- Spaces a front stop's guide sleeve down from the bed of a sheet metal folder, so that the folding leaf can swing over the sleeve.
- Datum: the leaf's hinge axis; y to the rear, heights downward.
- Above: the bed tube's underside, 171.5 mm down, from y 37 to 117, with 8 mm corner radii.
- Below: a sleeve, 20 mm square, running from y −8 to 117.
- The hanging leaf is a tube with its underside also 171.5 mm down, from y −19 to 31, with 6 mm corners. It swings forward and up about the axis, and its height can be set 2 mm either way.
- Load: hand force only, as sheets of up to 25 kg are drawn against the stop.
- Damp air; two per machine, 600 a year.

The thickness is what counts here. As the leaf starts to swing, its lower rear corner passes under the hinge axis at a radius of 173.4 mm, so it dips 1.9 mm below the bed's underside. With the leaf set 2 mm low that becomes 3.9 mm. A sleeve fixed straight to the bed would be struck. A packer 10 mm thick keeps about 6 mm free in the worst setting.

It is as wide as the sleeve, 20 mm, so the sides are flush. It is 80 mm long, the full depth of the bed tube. That supports the sleeve along all of the bed and leaves only its front 45 mm overhanging.

The load is small, so S235 flat bar does, sawn square to length. Bar of 20 × 10 mm already has the right section, and nothing needs machining. The tube's rounded corners leave a groove at each end of the packer for the weld.

The model, in build123d:

```python
"""Stop packer. Here x runs to the rear, from the bed tube's front at the brief's y 37; z = 0 is mid-thickness, 176.5 mm below the hinge axis."""

from math import radians, tan
from build123d import *

BED_TUBE = (80, 80, 5, 8)
SLEEVE_TUBE = (20, 20, 2, 3)
PACKER_T = 10


def flat_section(width, height):
    with BuildSketch() as section:
        Rectangle(width, height)
    return section.sketch


section = flat_section(SLEEVE_TUBE[0], PACKER_T)
length = BED_TUBE[0]
start = (0, 0)
end = (0, 0)

spare = 100
with BuildPart() as stock:
    extrude(Plane.YZ.offset(-spare) * section, amount=length + 2 * spare)
    for x, (mitre, bevel), keep in ((0, start, Keep.TOP), (length, end, Keep.BOTTOM)):
        split(bisect_by=Plane((x, 0, 0), z_dir=(1, -tan(radians(mitre)), -tan(radians(bevel)))), keep=keep)

result = stock.part
```
